- Fastens the palm end of a loose strap to a glove, and lets a helper peel it off and set it again with one hand.
- The strap is 20 mm wide with a round end. The patch is sewn to its inner face, starting no nearer than 9 mm from the tip.
- The glove's palm is loop-faced cloth. Where the patch lands, the strap runs about 4 mm off that cloth, because it comes from the level of a flap beside it.
- Load: the strap's own tension, a few newtons along it.
- It lies in the palm, where the user grips things, so no sharp corners and nothing hard.
- 60,000 a year.

The gap decides this piece. Plain hook tape 1 mm thick would hang 3 mm short of the loops, or drag the strap down into a step. The patch is therefore cushioned hook tape 4 mm thick, which fills the gap and gives under a grip.

It is 25 mm long and 11 mm wide, about 270 mm² of hooks. A 5 N pull is then under 0.02 N/mm² in shear, while the short length still peels easily from one end. The width leaves 4.5 mm of plain strap on each side, so no hooks reach past the edge to catch on clothing.

All corners have a 2 mm radius, so they don't lift or scratch, and a box stitch can turn round them. A steel-rule die cuts the outline in one stroke.

CAD program (CadQuery, mm):

```python
"""Narrow hook."""

import cadquery as cq

PAD_T = 4
NARROW_HOOK = (25, 11)


def patch(length, width, thickness):
    return (
        cq.Workplane("XY")
        .box(length, width, thickness)
        .edges("|Z")
        .fillet(2)
    )


result = patch(*NARROW_HOOK, PAD_T)
```
